The frame of a hammer-driven wire rope cutter beds two dies, guides the plunger, takes 38 mm rope from the front and passes 100 kN blows to the floor. From the underside on the plunger axis, with the rope along X and the front toward −Y: the die pair is 28.05 mm long and 62.05 mm wide, its round bottom centred at height 48; a 48 mm wide blade passes through to 11; the 54 mm plunger's face travels from 70 to 170, its crown 155 higher, and a 6 mm guide pin enters from −X at 186; the guard lies at 68, its hinge leaf falls 5 degrees forward from Y −39.5 on two 3 mm drive pins at X ±11, Y −48.2; three M16 bolts on a 164 mm circle, one in front. The 1,500 a year work outdoors, drain while bolted down and hang from a hook.

The blow ends in the floor, so the metal goes under the dies: a solid boss 107 mm across on a 195 mm flange. The neck only guides, which lets the front stay open.

Ductile iron, sand cast, gives this shape in one piece and tolerates missed blows. It parts on the plane of symmetry and draws along the rope with 1.5 degrees of draft.

The bore is 54.2 mm, for 0.2 mm of play, in a neck with a 14.4 mm wall. Its top at 196 mm stays 29 mm below the crown at the end of the stroke. The die pocket is milled 28 mm long, so the pair is held by 0.05 mm of interference. The rivet holes are square to the sloping seat, which leans a drill clear of the lip above.

Chips fall through a 12 x 54 mm slot and leave by a 12 x 12 mm outlet to the rear rim. The rear rib has a 30 mm eye for the hook.

CAD program (FreeCAD, mm):

```python
"""Body."""

import FreeCAD as App
import Part
from FreeCAD import Vector
from math import atan2, cos, hypot, pi, radians, sin, tan

DRAFT = 1.5  # the casting parts on its plane of symmetry and draws along the rope
BASE_D, RIM_H, RIM_R = 195, 18, 2
FLARE_CORNER, FLARE_R = (58, 23), 28  # where the slopes of flange and boss would meet, and the hollow between them
BOSS_D, BOSS_H = 107, 68
BOLT_D, BOLT_CIRCLE, BOLTS = 18, 164, 3  # clearance for M16
FLAT_Y, FLAT_Z, FLAT_R, FLAT_LEAN, FLAT_FALL = -61, 19.6, 3, 6, 2  # flat for the front bolt, which falls toward the rim
NOTCH_W, NOTCH_Z, NOTCH_R = 34, 18.7, 2  # flats for the rear bolts, with room for washer and socket
GROOVE_R, GROOVE_FLARE, EDGE_R = 21, 6, 3
ROPE_Z = 48
KNEE_Z, BEAD_Y, BEAD_R, FOOT_BLEND = 113.5, 25.5, 7, 10
WALL = [(KNEE_Z, 40.5, 44), (100, 41.5, 46), (70, 46.5, 55), (40, 52, 64), (15, 57, 72)]  # height, half width, back
RECESS_D, RECESS_Z = 70, BOSS_H  # cored room for plunger and dies
RECESS_TOP = 128.5
NECK_D, NECK_H, NECK_BREAK, LIP_BLEND = 83, 196, 1, 5
BORE_D = 54.2
DISH_D, DISH_H = 61, 1  # the mouth is a shallow dish, so that the bore still guides the lifted plunger
RIB_W, RIB_TOP, RIB_BACK, RIB_BEND, RIB_LEAN, RIB_CORNER, RIB_R = 28, 188, 92, 95, 5, 20, 6
RIB_ROOT, RIB_BLEND = 30, 4
WEB_T, WEB_W, WEB_TOP, WEB_FOOT, WEB_LEAN = 10, 30, (61, 156), (68, 100), 10
EYE_D, EYE_FLARE = 30, 2
DIE_R, DIE_T, DIE_TOP = 31, 14, 70
CHIP_L, CHIP_W, OUTLET_H = 54, 12, 12  # the slot runs on under the base to the rear rim
GUIDE_D = 6
GUIDE_Z = 186
SHEET_T = 1.5
HINGE_Y = -39.5
CURL_R = SHEET_T
RIVET_D = 3
RIVET_AT = (11, -48.5)
RIVET_DEPTH = 9
LEAF_LEAN = 5  # the seat of the fixed leaf falls toward the front, so that drill chuck and rivet punch pass the lip
HINGE_Z = BOSS_H + SHEET_T + CURL_R
RIVETS = [(side * RIVET_AT[0], RIVET_AT[1]) for side in (-1, 1)]
BOLT_AT = [
    (BOLT_CIRCLE / 2 * cos(2 * pi * i / BOLTS - pi / 2), BOLT_CIRCLE / 2 * sin(2 * pi * i / BOLTS - pi / 2))
    for i in range(BOLTS)
]
X, Z = Vector(1, 0, 0), Vector(0, 0, 1)


def slope(angle):
    return tan(radians(angle))


def outline(points, *corners, x=0, inset=0):
    """Polygon across X with some corners rounded, each given as point and radius."""
    radii = dict(corners)
    rounds = []
    for before, point, after in zip([points[-1], *points], points, [*points[1:], points[0]]):
        corner = Vector(x, *point)
        back = (Vector(x, *before) - corner).normalize()
        ahead = (Vector(x, *after) - corner).normalize()
        half = back.getAngle(ahead) / 2
        inward = (back + ahead).normalize()
        corner = corner + inward * (inset / sin(half))
        if point in radii:
            radius = radii[point] - inset
            reach = radius / tan(half)
            middle = corner + inward * (radius / sin(half) - radius)
            rounds.append([corner + back * reach, middle, corner + ahead * reach])
        else:
            rounds.append([corner])
    edges = []
    for this, following in zip(rounds, [*rounds[1:], rounds[0]]):
        if len(this) == 3:
            edges.append(Part.Arc(*this).toShape())
        edges.append(Part.LineSegment(this[-1], following[0]).toShape())
    return Part.Wire(edges)


def contour(place, start, *steps):
    """Wire of lines, each given by its end, and arcs, each given by middle and end."""
    edges = []
    for *middle, end in steps:
        points = [place(*point) for point in (start, *middle, end)]
        curve = Part.Arc(*points) if middle else Part.LineSegment(*points)
        edges.append(curve.toShape())
        start = end
    return Part.Wire(edges)


def slot(start, end, radius, normal):
    """Outline of a slot, given by the centres of its round ends."""
    along = (end - start).normalize() * radius
    aside = normal.cross(along)
    return Part.Wire(
        [
            Part.LineSegment(start - aside, end - aside).toShape(),
            Part.Arc(end - aside, end + along, end + aside).toShape(),
            Part.LineSegment(end + aside, start + aside).toShape(),
            Part.Arc(start + aside, start - along, start - aside).toShape(),
        ]
    )


def flared_slot(start, end, radius, normal, height, lean, floor_r):
    """Slot that widens along the normal, with a round edge at its floor."""
    rise = normal * height
    solid = Part.makeLoft(
        [
            slot(start, end, radius, normal),
            slot(start + rise, end + rise, radius + height * slope(lean), normal),
        ],
        True,
        True,
    )
    floor = [e for e in solid.Edges if all(abs((v.Point - start).dot(normal)) < 0.01 for v in e.Vertexes)]
    return solid.makeFillet(floor_r, floor)


def with_mirrored(half):
    return half.fuse(half.mirror(Vector(), X))


def point_on(edge, t):
    return edge.valueAt(edge.getParameterByLength(t * edge.Length))


def seams(joined, *parts):
    """Edges of the joined shape that none of its parts had."""
    old = Part.Compound([edge for part in parts for edge in part.Edges if not edge.Degenerated])

    def is_new(edge):
        points = [Part.Vertex(point_on(edge, t)) for t in (0.3, 0.6)]
        return all(point.distToShape(old)[0] > 0.01 for point in points)

    return [edge for edge in joined.Edges if not edge.Degenerated and is_new(edge)]


def wall_arcs(half, back):
    """Middle and end of the round edge, and a point halfway from there to the crown of the back."""
    lean = atan2(back - BEAD_Y - BEAD_R, half)
    arch_r = half / sin(2 * lean) + BEAD_R
    return (
        (half + BEAD_R * cos(lean), BEAD_Y - BEAD_R * sin(lean)),
        (half + BEAD_R * sin(2 * lean), BEAD_Y + BEAD_R * cos(2 * lean)),
        (arch_r * sin(lean), back - arch_r * (1 - cos(lean))),
    )


def wall_section(z, half, back):
    """Level section of the back wall: a flat front, round edges and an arched back."""
    middle, end, _ = wall_arcs(half, back)
    front = BEAD_Y - BEAD_R
    return contour(
        lambda x, y: Vector(x, y, z),
        (-half, front),
        [(half, front)],
        [middle, end],
        [(0, back), (-end[0], end[1])],
        [(-middle[0], middle[1]), (-half, front)],
    )


def lip():
    """The wall section turned about the neck, half way round the front."""
    _, half, back = WALL[0]
    middle, end, arch = wall_arcs(half, back)
    front = BEAD_Y - BEAD_R
    section = contour(
        lambda x, y: Vector(x, 0, KNEE_Z + y),
        (0, front),
        [(half, front)],
        [middle, end],
        [arch, (0, back)],
        [(0, front)],
    )
    return Part.Face(section).revolve(Vector(0, 0, KNEE_Z), -Z, 180)


def throat():
    """The rope groove and the throat above it, drafted both ways from the parting."""
    sections = []
    for x in (0, BASE_D / 2):
        back, front = GROOVE_R + x * slope(DRAFT), -GROOVE_R - x * slope(GROOVE_FLARE)
        centre_z = ROPE_Z + x * slope(DRAFT)
        section = contour(
            lambda y, z: Vector(x, y, z),
            (0, KNEE_Z + back),
            [(back * sin(pi / 4), KNEE_Z + back * cos(pi / 4)), (back, KNEE_Z)],
            [(back, centre_z)],
            [((back + front) / 2, centre_z - (back - front) / 2), (front, centre_z)],
            [(front, DIE_TOP + 5)],
            [(-BASE_D, DIE_TOP + 5)],
            [(-BASE_D, KNEE_Z + back)],
            [(0, KNEE_Z + back)],
        )
        sections.append(section)
    return with_mirrored(Part.makeLoft(sections, True, True))


def bolt_flats():
    """What is let into the flare at the bolt holes: a straight step in front, a notch on each side behind."""
    high = BOSS_H / 2
    steps = []
    for x in (0, BASE_D / 2):
        y, z = FLAT_Y + x * slope(DRAFT), FLAT_Z - x * slope(DRAFT)
        step = outline(
            [
                (-BASE_D, z - (BASE_D + y) * slope(FLAT_FALL)),
                (y, z),
                (y + high * slope(FLAT_LEAN), z + high),
                (-BASE_D, z + high),
            ],
            ((y, z), FLAT_R),
            x=x,
        )
        steps.append(step)
    front = Part.makeLoft(steps, True, True)
    bolt = Vector(*BOLT_AT[1], NOTCH_Z)
    outward = Vector(cos(radians(DRAFT)), 0, -sin(radians(DRAFT)))
    up = Vector(sin(radians(DRAFT)), 0, cos(radians(DRAFT)))
    notch = flared_slot(bolt, bolt + outward * NOTCH_W, NOTCH_W / 2, up, high, FLAT_LEAN, NOTCH_R)
    return with_mirrored(front.fuse(notch))


def rib():
    """The rear rib before its sides are sunk."""
    corner = (RIB_BACK - RIB_LEAN, RIB_TOP - RIB_LEAN)
    profiles = [
        outline(
            [(RIB_ROOT, RIM_H / 2), (RIB_BACK, RIM_H / 2), (RIB_BACK, RIB_BEND), corner, (RIB_ROOT, RIB_TOP)],
            (corner, RIB_CORNER),
            ((RIB_BACK, RIB_BEND), BASE_D),
            x=x,
            inset=x * slope(DRAFT),
        )
        for x in (0, RIB_W / 2)
    ]
    half = Part.makeLoft(profiles, True, True)
    edges = [
        e
        for e in half.Edges
        if all(v.X > RIB_W / 2 - 0.01 for v in e.Vertexes)
        and e.CenterOfMass.y > RECESS_D / 2
        and e.CenterOfMass.z > RIM_H
    ]
    return with_mirrored(half.makeFillet(RIB_R, edges))


def finger_room():
    """What is sunk into each side of the rib, and the round-edged eye through the web that is left."""
    r, flared = EYE_D / 2, EYE_D / 2 + EYE_FLARE
    side = flared_slot(
        Vector(WEB_T / 2, *WEB_FOOT), Vector(WEB_T / 2, *WEB_TOP), WEB_W / 2, X, RIB_W / 2, WEB_LEAN, FLAT_R
    )
    # the edge of the eye starts with twice the draft
    edge_x = WEB_T / 2 + 1
    start, chord = radians(2 * DRAFT), atan2(EYE_FLARE, edge_x)
    reach = hypot(edge_x, EYE_FLARE) / 2 / cos((chord - start) / 2)
    middle = (reach * cos((chord + start) / 2), r + reach * sin((chord + start) / 2))
    profile = contour(
        lambda x, y: Vector(x, WEB_TOP[0], WEB_TOP[1] - y),
        (0, r),
        [middle, (edge_x, flared)],
        [(RIB_W, flared + RIB_W / 2 * slope(WEB_LEAN))],
        [(RIB_W, 0)],
        [(0, 0)],
        [(0, r)],
    )
    eye = Part.Face(profile).revolve(Vector(0, *WEB_TOP), X, 360)
    return with_mirrored(side.fuse(eye))


def casting():
    """The body as the pattern shapes it, without the core and the machining stock."""
    profile = outline(
        [(0, 0), (BASE_D / 2, 0), (BASE_D / 2, RIM_H), FLARE_CORNER, (BOSS_D / 2, BOSS_H), (0, BOSS_H)],
        (FLARE_CORNER, FLARE_R),
        ((BASE_D / 2, RIM_H), RIM_R),
    )
    # turned so that the seam of the round faces stays clear of all blends
    base = Part.Face(profile).revolve(Vector(), Z, 360).rotated(Vector(), Z, 140)

    # back wall, knee and lip have one section
    wall = Part.makeLoft([wall_section(*row) for row in WALL], True, False, False, 8)
    joined = base.fuse(wall)
    edges = [e for e in seams(joined, base, wall) if 1 <= point_on(e, 0.5).z <= BOSS_H - 1]
    cast = joined.makeFillet(FOOT_BLEND, edges)
    cast = cast.fuse(Part.Face(wall_section(*WALL[0])).revolve(Vector(0, 0, KNEE_Z), X, 90))
    cast = cast.fuse(lip())

    neck = Part.makeCylinder(NECK_D / 2, NECK_H - KNEE_Z - 5, Vector(0, 0, KNEE_Z + 5)).rotated(Vector(), Z, 90)
    joined = cast.fuse(neck)
    edges = [e for e in seams(joined, cast, neck) if e.BoundBox.ZMax > KNEE_Z + BEAD_Y]
    cast = joined.makeFillet(LIP_BLEND, edges)

    room = throat()
    opened = cast.cut(room)
    edges = [e for e in seams(opened, cast, room) if abs(point_on(e, 0.5).z - BOSS_H) > 0.1]
    cast = opened.makeFillet(EDGE_R, edges)
    cast = cast.cut(bolt_flats())

    handle = rib()
    joined = cast.fuse(handle)
    cast = joined.makeFillet(RIB_BLEND, seams(joined, cast, handle))
    return cast.cut(finger_room())


def hollow(bore, top):
    """The bore, which widens under the neck into the recess of the back wall."""
    profile = outline(
        [
            (0, RECESS_Z),
            (0, top),
            (-bore / 2, top),
            (-bore / 2, RECESS_TOP + (RECESS_D - bore) / 2),
            (-RECESS_D / 2, RECESS_TOP),
            (-RECESS_D / 2, RECESS_Z),
        ],
        ((-RECESS_D / 2, RECESS_Z), FLAT_R),
    )
    return Part.Face(profile).revolve(Vector(), Z, 360)


body = casting().cut(hollow(BORE_D, NECK_H))
dish = Part.makeCone(DISH_D / 2 - DISH_H, DISH_D / 2, DISH_H, Vector(0, 0, NECK_H - DISH_H))
body = body.cut(dish)
top_edges = [e for e in body.Edges if e.CenterOfMass.z > NECK_H - 0.01]
body = body.makeChamfer(NECK_BREAK, [max(top_edges, key=lambda e: e.Length)])

# die pocket
pocket = slot(Vector(-DIE_T, 0, ROPE_Z), Vector(-DIE_T, 0, RECESS_Z + 5), DIE_R, X)
body = body.cut(Part.Face(pocket).extrude(X * (2 * DIE_T)))
# chips fall through here, and a punch reaches the dies
chip_y = (CHIP_L - CHIP_W) / 2
chute = Part.Face(slot(Vector(0, -chip_y, 0), Vector(0, chip_y, 0), CHIP_W / 2, Z)).extrude(Z * ROPE_Z)
# outlet, through which chips are raked and water drains while the tool stays bolted down
outlet = Part.makeBox(CHIP_W, BASE_D, OUTLET_H, Vector(-CHIP_W / 2, 0, 0))
body = body.cut(chute.fuse(outlet).removeSplitter())
for x, y in BOLT_AT:
    body = body.cut(Part.makeCylinder(BOLT_D / 2, 2 * RIM_H, Vector(x, y, 0)))
body = body.cut(Part.makeCylinder(GUIDE_D / 2, NECK_D, Vector(0, 0, GUIDE_Z), -X))
# seat of the fixed leaf
hinge = Vector(0, HINGE_Y, HINGE_Z)
seat = Part.makeBox(BOSS_D, BOSS_D / 2, 2 * SHEET_T, Vector(-BOSS_D / 2, -BOSS_D * 3 / 4, BOSS_H))
body = body.cut(seat.rotated(hinge, X, LEAF_LEAN))
for x, y in RIVETS:
    rivet = Part.makeCylinder(RIVET_D / 2, RIVET_DEPTH, Vector(x, y, BOSS_H), -Z)
    body = body.cut(rivet.rotated(hinge, X, LEAF_LEAN))

result = body
Part.show(result)
```
